The top of a silicon furnace needs a ring of insulation that also receives and centres a cover each time it is lowered, with 85 kg on it, in argon at 20 mbar. It lies on a flat graphite ring, 980 mm across, whose central collar is 700 mm outside and 40 mm high, within a jacket of 992 mm bore. The cover lands by a skirt, 980 mm outside and 940 mm inside with a 6 mm chamfer at the inner edge and a 40 mm deep hollow within, and must come to rest 50 mm above the ring; a cone up to 675 mm across slides through the middle, and bearing pressure must stay below 0.2 MPa.

Rigid graphite felt insulates here and is stiff enough to serve as the cover's seat. It is milled from purified board.

The outer part is 50 mm high, the level at which the cover has to stop. Inside 938 mm the felt rises another 20 mm into the skirt's hollow. This step centres the cover with 1 mm a side, and the skirt's chamfer guides it on. The cover therefore never touches the hot graphite below, and the felt is thickest, 70 mm, over most of its width.

Past the chamfer the skirt bears on a ring from 952 to 980 mm, 42,500 mm². With 830 N on it that is 0.02 MPa, a tenth of the limit.

The outside is 990 mm, 1 mm a side in the jacket. The 704 mm bore fits round the collar with 2 mm a side, so the collar screens most of the cut edge, and the cone passes with about 14 mm to spare.

The model, in CadQuery:

```python
"""Cover felt."""

import cadquery as cq

LOOSE = 2  # on the diameter, between felt and jacket and between step and skirt
LINER_BORE = 940  # also the bore of the cover's skirt
JACKET_BORE = 992  # the hot graphite within the jacket grows 7 across
COVER_FELT_BORE, COVER_FELT_H = 704, 70  # lies on the graphite ring and parts the cover from it
COVER_SINK = 20  # height of the step that centres the lowered cover; when hot, the ring rises by 10 and lifts felt and cover

result = (
    cq.Workplane("XY")
    .circle((JACKET_BORE - LOOSE) / 2)
    .extrude(COVER_FELT_H - COVER_SINK)
    .faces(">Z")
    .workplane()
    .circle((LINER_BORE - LOOSE) / 2)
    .extrude(COVER_SINK)
    .faces(">Z")
    .workplane()
    .hole(COVER_FELT_BORE)
)
```
